A safety laser scanner of 480 g must hang in the corner of a mobile robot and be levelled there so that it looks parallel to the floor. Measure from the outer side of a frame beam, its top edge, and the scanner's middle along the beam. The scanner is 68 mm deep and 78 mm long; its middle stands 39 mm out from the beam and its underside 56.5 mm below the top edge, with two M4 threads 25 mm each way along the beam. The beam has M4 nuts 20 mm below its top edge, 53 and 75 mm inboard. Covers stand 76.5 mm out and 51.5 mm outboard. Indoors; 300 a year.

The load is only 4.7 N, so the shape follows from levelling and from access for a driver. One strip of 3 mm S235, laser-cut, bent once and zinc-plated, makes a shelf 66 mm deep and a wall 57 mm high.

The shelf lies 2 mm under the scanner. Three M4 threads in it take levelling screws, two 40 mm apart and the third 40 mm in front of them. Three points can't rock. Two 4.5 mm holes let screws from below draw the scanner down on them. These two lie outside the triangle of the three, so they are tightened by turns: one alone would tip the scanner. At 3 mm the sheet gives M4 about four turns of thread, enough for a light setting screw.

The bracket is 128 mm long, much longer than the scanner. The extra length carries the two wall holes past the scanner's end, where a driver reaches the beam's nuts with the scanner in place. A levelled scanner can so be taken off and put back together with its bracket. Its level must then be checked and set again: the 4.5 mm wall holes are only 22 mm apart, and let the bracket go back turned by up to 2.6°, which is 90 mm of height at 2 m.

CAD program (CadQuery, mm):

```python
"""Scanner bracket, placed as in the robot: the beam's outer side is at X = 390, its top edge at Z = 242.5, the scanner's middle at Y = -325; +X points out, +Y inboard."""

import cadquery as cq

CLEAR = {2.5: 2.9, 3: 3.4, 4: 4.5, 5: 5.5, 6: 6.6, 8: 9, 10: 11}
BODY_TOP = 244
COVER_T = 1.5
OUTER_X = 370
BEAM = 40
FRAME_TOP = BODY_TOP - COVER_T
SCANNER = dict(x=429, y=-325, w=68, l=78, z=186, body=60, head_d=62, head=29, screws=50)
SCANNER_BRACKET = dict(t=3, reach=66, y=(-366, -238), top=238, screws_y=(-272, -250), gap=2, jacks=((-20, -20), (-20, 20), (20, 0)))  # three screws level the scanner, two draw it down on them
SCANNER_BRACKET["z"] = SCANNER["z"] - SCANNER_BRACKET["gap"] - SCANNER_BRACKET["t"]

SCANNER_HOLES = [(SCANNER["x"], SCANNER["y"] + s * SCANNER["screws"] / 2) for s in (-1, 1)]
SCANNER_JACKS = [(SCANNER["x"] + dx, SCANNER["y"] + dy) for dx, dy in SCANNER_BRACKET["jacks"]]

b, x, z = SCANNER_BRACKET, OUTER_X + BEAM / 2, SCANNER_BRACKET["z"]
t, top = b["t"], b["top"]
y0, y1 = b["y"]
mid_y = (y0 + y1) / 2
bracket = (
    cq.Workplane("XZ", origin=(0, y1, 0))
    .polyline([(x, z), (x + b["reach"], z), (x + b["reach"], z + t), (x + t, z + t), (x + t, top), (x, top)])
    .close()
    .extrude(y1 - y0)
    .edges(cq.selectors.NearestToPointSelector((x + t, mid_y, z + t)))
    .fillet(t)
    .edges(cq.selectors.NearestToPointSelector((x, mid_y, z)))
    .fillet(2 * t)
)
bracket = (
    bracket.copyWorkplane(cq.Workplane("XY", origin=(0, 0, z + t)))
    .pushPoints(SCANNER_HOLES)
    .hole(CLEAR[4], t)
    .pushPoints(SCANNER_JACKS)
    .hole(4, t)
    .copyWorkplane(cq.Workplane("YZ", origin=(x + t, 0, FRAME_TOP - BEAM / 2)))
    .pushPoints([(y, 0) for y in b["screws_y"]])
    .hole(CLEAR[4], t)
)

result = bracket
```
